Background: a shock absorber with an M12 thread is screwed through an aluminium holder, and a soft ring round it must be squeezed to lock it at any setting. This part does the squeezing.
- Datum: the holder's outer face, its centreline, and heights from the machine base.
- Absorber at 8 mm to one side, height 47.5. The ring round it is 14 mm in diameter and stands 0.4 mm out of the face. Pressing it flush takes about 500 N.
- An M8 stop bolt at 8 mm to the other side, same height, must pass freely.
- M4 tapped holes at 19 mm either side, same height, for 12 mm cap screws.
- The end cover's top lies at 40 directly below. Moving tooling passes at 56. The holder is 62 mm wide.
- Often loosened and tightened again; dusty air.
- 4,000 a year.

Two screws should draw this flat onto the holder, so that the ring is always squeezed by the same 0.4 mm. That makes it a gland plate, 47 mm wide and 3 mm thick, which leaves the screws 9 mm of thread.

Height is short. The absorber's hole is 12.2 mm and the cover lies 7.5 mm below its centre. The plate's lower edge is at 41.5, with a round eye of 14.6 mm bulging down to 40.2. That leaves a rim of 1.2 mm below the hole and 1.9 mm above it, up to the edge at 55.5.

Those rims carry the bending from 500 N. I estimate about 620 MPa there, still to be tested, so mild steel won't do. The plate is laser cut and drilled in 42CrMo4, hardened to a spring temper, then nickel plated and, within a few hours, baked at about 200 °C. Plating leaves hydrogen in steel this hard, which could otherwise crack the loaded rims days later. The stop bolt passes through an 8.6 mm hole.

The part in build123d (millimetres):

```python
"""Lock plate. A gland plate: its two screws draw it flat onto the holder, and so squeeze the lock ring.
x = 0 is the middle of its thickness, 1.5 mm out from the holder's face; y counts from the holder's centreline, z from the machine's base."""

from build123d import *

M4_CLEAR = 4.5
SHEET_RADIUS = 1
STRIKE_Y = 8
STRIKE_Z = 47.5
HOLDER_TOP_Z = 55.5
LOCK_WIDTH, LOCK_THICKNESS, LOCK_BOTTOM_Z = 47, 3, 41.5
LOCK_EYE_D, ABSORBER_CLEAR = 14.6, 12.2
LOCK_SCREW_Y = 19
STOP_CLEAR = 8.6


def strip(width, low, high, at=0, mode=Mode.ADD):
    """In a sketch: a rectangle between two heights."""
    with Locations((at, (low + high) / 2)):
        Rectangle(width, high - low, mode=mode)


def lock_plate_blank(absorber_hole):
    with BuildSketch() as blank:
        strip(LOCK_WIDTH, LOCK_BOTTOM_Z, HOLDER_TOP_Z)
        with Locations((STRIKE_Y, STRIKE_Z)):
            Circle(LOCK_EYE_D / 2)
        fillet(blank.vertices(), SHEET_RADIUS)
        for y, d in ((STRIKE_Y, absorber_hole), (-STRIKE_Y, STOP_CLEAR), (LOCK_SCREW_Y, M4_CLEAR), (-LOCK_SCREW_Y, M4_CLEAR)):
            with Locations((y, STRIKE_Z)):
                Circle(d / 2, mode=Mode.SUBTRACT)
    return blank.sketch


with BuildPart() as plate:
    extrude(Plane.YZ * lock_plate_blank(ABSORBER_CLEAR), LOCK_THICKNESS / 2, both=True)

result = plate.part
```
